In a cold chamber, a wall is needed between a drawer and the cooling coil beside it. It also carries one of the drawer's slides. Zero is the wall's face toward the drawer (x), the middle of the slide's screws (y) and the chamber floor (z), in mm.

- The slide is 50 high, centred at z 125, and held by M5 screws at y ±220. With the drawer full and open they press down with 750 N in front and up with 375 N at the rear.
- Anchors for M5 screws lie in floor and roof, 11 toward the drawer, at y ±220. The roof is at z 205.
- Free length: y -255 to 250. The coil's frame starts 2.5 behind the face.
- Air returns to the coil low down and leaves above it. The fans' outlet chamber spans y ±143, above z 135.
- An air sensor's clip takes a 4.2 tapping screw near y -152, z 90.
- Wet, near food.
- 4,000 a year.

Carrying the slide decides the gauge: 304 stainless steel, 1.5 mm, where a mere air screen could be thinner. It still leaves 1 mm to the coil's frame.

Flanges of 22 mm at floor and roof turn toward the drawer, so all four screws can be reached with the coil in place. The plate is held at both edges, and the slide sits between them. Its screws go into clinch nuts, for which there are 6.4 mm holes.

The plate is 204 mm high, measured from the floor. At the chamber's full 205 mm it would have no play to slide in, and a fold slightly over size would jam. The 1 mm of play is at the roof, where the screws draw the upper flange up.

Air passes in two rows of upright slots, 34 x 10 mm. The lower row has 26 and ends at z 83; the upper has 20 and starts at z 160, so the slide covers neither. The upper row is shorter to stay within the fans' outlet chamber. The lower row stops at y ±180, which leaves solid sheet below both slide screws.

All 46 slots are alike with 4 mm webs, so a turret punch makes them with one tool before the two folds.

The model, in FreeCAD:

```python
"""Evaporator cover. The brief's zero lies here at x 440, y 20, z 0; the drawer is toward -x."""

import FreeCAD as App
import Part
from FreeCAD import Vector

T_STIFF = 1.5
FACE = -285
LINER_BACK = 270
CAVITY = 205
HEIGHT = CAVITY - 1           # play to slide in; the roof screws draw the upper flange up
COVER_X = 440
STILE = 50
FIX_Y, FIX_PITCH = 20, 440    # middle and pitch of the screws, along y
FIX = (FIX_Y - FIX_PITCH / 2, FIX_Y + FIX_PITCH / 2)
SLIDE_Z = 125
FOOT_X = COVER_X - 11
COIL_HALF = 142
PILOT = 3.3
CLIP_AT = (FIX_Y - COIL_HALF - 10, 90)     # y, z of the air probe, in the returning air
FLANGE = 22


def rounded_box(length, width, height, corner, radius):
    """Box with its two edges along y on the +x side rounded."""
    box = Part.makeBox(length, width, height, corner)
    edges = [
        e for e in box.Edges
        if abs(e.tangentAt(e.FirstParameter).y) > 0.5
        and e.CenterOfMass.x > corner.x + length / 2
    ]
    return box.makeFillet(radius, edges)


def make_slot(x, length, width, depth):
    """Upright slot centred on y 0, z 0, running from x toward -x."""
    r = width / 2
    h = length / 2 - r
    wire = Part.Wire([
        Part.LineSegment(Vector(x, r, -h), Vector(x, r, h)).toShape(),
        Part.Arc(Vector(x, r, h), Vector(x, 0, h + r), Vector(x, -r, h)).toShape(),
        Part.LineSegment(Vector(x, -r, h), Vector(x, -r, -h)).toShape(),
        Part.Arc(Vector(x, -r, -h), Vector(x, 0, -h - r), Vector(x, r, -h)).toShape(),
    ])
    return Part.Face(wire).extrude(Vector(-depth, 0, 0))


def make_evaporator_cover():    # carries the right slide; air enters below it and leaves above
    x = COVER_X + T_STIFF
    front, back = FACE + STILE + 1, LINER_BACK - 2

    # a sheet with its bottom and top edges folded inwards
    inside = rounded_box(
        FLANGE - T_STIFF, back - front, HEIGHT - 2 * T_STIFF,
        Vector(x - FLANGE, front, T_STIFF), T_STIFF,
    )
    cover = rounded_box(
        FLANGE, back - front, HEIGHT,
        Vector(x - FLANGE, front, 0), 2 * T_STIFF,
    ).cut(inside)

    slot = make_slot(x, 34, 10, 3)
    cutters = []
    for z, count in ((66, 26), (177, 20)):
        for i in range(count):
            y = FIX_Y + (i - (count - 1) / 2) * 14
            cutters.append(slot.translated(Vector(0, y, z)))

    inward = Vector(-1, 0, 0)
    cutters.append(Part.makeCylinder(PILOT / 2, 5, Vector(x, *CLIP_AT), inward))
    for y in FIX:
        cutters.append(Part.makeCylinder(6.4 / 2, 5, Vector(x, y, SLIDE_Z), inward))
        cutters.append(Part.makeCylinder(5.5 / 2, HEIGHT, Vector(FOOT_X, y, 0)))
    return cover.cut(cutters)


result = make_evaporator_cover()
Part.show(result)
```
